- The foot of a jack screw that pushes a subsea magnetic anchor off steel structures. It must stand still while the screw turns.
- Datum: the sole, z = 0.
- Ball on the screw: 23 mm diameter, centred at z = 15, with an 18 mm neck. Above it is a hexagon, 27.5 mm over the corners, with its underside at z = 25.5.
- A bronze seat under the ball takes the thrust: 23.26 mm across, 5 high, its underside at z = 2.5. It must stay put.
- Thrust 14.9 kN; tilt 15° every way. With the screw wound up, the ball must carry the foot's weight.
- With the screw fully up, a frame member lies at z = 20, from 16 mm off the axis outward.
- It presses on painted flat steel and on tube crowns, in seawater.
- Make 60 a year.

Paint and tilt set the shape here. A sole 80 mm across brings 14.9 kN down to a mean of 3 MPa on a flat face. But the floor under the seat is too thin to spread the thrust far: there the paint sees about 35 MPa, and a soft coat may be marked. Above a 10 mm rim the top slopes up to 37 mm across at a height of 19, which passes 1 mm under the frame member.

The foot is turned from a slug of stainless steel 316. Its socket is 23.2 mm wide, so the bronze seat is held by a firm press fit, 0.06 mm tight, and 2.5 mm of floor remains under it.

To keep the ball in, the socket is turned with a standing rim, which is rolled over the ball after fitting. The finished mouth is 21.8 mm wide, less than the ball. At 15° of tilt the neck still clears it by about 0.5 mm, and the hexagon stays above the top. The lip carries only the foot's weight, since the thrust goes down through the seat.

CAD program (FreeCAD, mm):

```python
"""Foot. The socket's rim is rolled over the ball."""

import FreeCAD as App
import Part
from FreeCAD import Vector

FOOT_D, FOOT_RIM, FOOT_H, FOOT_TOP_D = 80, 10, 19, 37
BALL_Z = 15
SOCKET_D = 23.2
SOCKET_FLOOR = 2.5
LEAD_IN = 0.5


def foot_pad():
    """The foot's outside."""
    profile = Part.makePolygon([
        Vector(0, 0, 0),
        Vector(FOOT_D / 2 - LEAD_IN, 0, 0),
        Vector(FOOT_D / 2, 0, LEAD_IN),
        Vector(FOOT_D / 2, 0, FOOT_RIM),
        Vector(FOOT_TOP_D / 2, 0, FOOT_H),
        Vector(0, 0, FOOT_H),
        Vector(0, 0, 0),
    ])
    return Part.Face(profile).revolve(Vector(0, 0, 0), Vector(0, 0, 1), 360)


foot = foot_pad()
foot = foot.cut(Part.makeCylinder(SOCKET_D / 2, BALL_Z - SOCKET_FLOOR, Vector(0, 0, SOCKET_FLOOR)))
foot = foot.cut(Part.makeSphere(SOCKET_D / 2, Vector(0, 0, BALL_Z), Vector(0, 0, 1), 0, 90, 360))

result = foot
Part.show(result)
```
